Please design the fixed front wafer of a rotary switch. It holds the contact clips round a turning rotor and insulates them. Positions count from the shaft axis, depths from the front face.

- Rotor: a hub of 5.5 mm radius runs through the middle and needs guiding.
- Clips: twelve places, 30° apart, the first 15° from the line through the screws; any of them may be wired. Each clip is held by a 1.2 mm eyelet at 13.5 mm radius. Its lower jaw springs below the front face and needs free depth there from the rotor out to 10.7 mm radius while the clip is slid in, and to 9.9 mm once it is seated. The jaw is up to 2.0 mm wide as far as 8.8 mm radius, and 1.6 mm beyond.
- Screws: two, 2.84 mm, at 13.1 mm radius on opposite sides. Spacers of 4.0 mm in front and 4.5 mm behind clamp the wafer.

The circuits run at 28 V indoors. The whole switch has to fit a 45 mm circle. Quantity: 20,000 a year.

Guiding the hub and freeing the jaws compete for the same edge. The bore is 5.7 mm in radius, 0.2 mm more than the hub, and twelve notches 2.2 mm wide run outward from it. Between them stand teeth, about 0.8 mm wide at the bore, which guide the rotor.

The notches end at 11.1 mm. On the centre line that clears the jaws by 0.4 mm as a clip slides in. The notch's end is round, so the corners of the jaw's 1.6 mm root pass it with only 0.04 mm, but have 0.3 mm once the clip is seated. It leaves 1.75 mm to each 1.3 mm eyelet hole, so that the web survives the setting of the eyelet.

Twelve notches and fourteen holes come free in a mould, so the wafer is moulded in glass-filled PBT, which insulates and bears the clamped spacers. It is 2.9 mm thick throughout, and everything pulls straight along the axis. The outline is a plain circle of 16.4 mm radius, with 1.8 mm outside the 3.0 mm screw holes.

The gate is on the rim, midway between the screws. Its 0.15 mm stub touches nothing there.

The model, in OpenSCAD:

```openscad
// White stator.

$fn = 96;

STRUT_R = 13.1;
STRUT_HOLE = 3.0;
STEP = 30;
STATOR_R = 16.4;
WHITE_T = 2.9;
// what is left of the gate on the white stator's rim
STUB_W = 2.5;
STUB_H = 1.8;
STUB_L = 0.15;
EYELET_R = 13.5;
EYELET_D = 1.2;
EYELET_HOLE = 1.3;
STATOR_BORE_R = 5.7;
NOTCH_W = 2.2;
NOTCH_R = EYELET_R - 2 * EYELET_D; // leaves a web of 1.75 mm, so that setting an eyelet does not crack it

// Twelve eyelet holes, each with a notch in the bore for a lower jaw.
module stator(thickness) {
    notch_l = NOTCH_R - STATOR_BORE_R / 2;

    linear_extrude(height = thickness)
        difference() {
            circle(r = STATOR_R, $fn = 288);
            circle(r = STATOR_BORE_R, $fn = 192);

            for (x = [STRUT_R, -STRUT_R])
                translate([x, 0])
                    circle(d = STRUT_HOLE);

            for (a = [STEP / 2 : STEP : 359])
                rotate(a) {
                    hull()
                        for (x = [NOTCH_R - notch_l + NOTCH_W / 2, NOTCH_R - NOTCH_W / 2])
                            translate([x, 0])
                                circle(d = NOTCH_W);

                    translate([EYELET_R, 0])
                        circle(d = EYELET_HOLE);
                }
        }
}

module stub() {
    translate([-STUB_W / 2, STATOR_R - STUB_L, WHITE_T - STUB_H])
        cube([STUB_W, 2 * STUB_L, STUB_H]);
}

union() {
    stator(WHITE_T);
    stub();
}
```
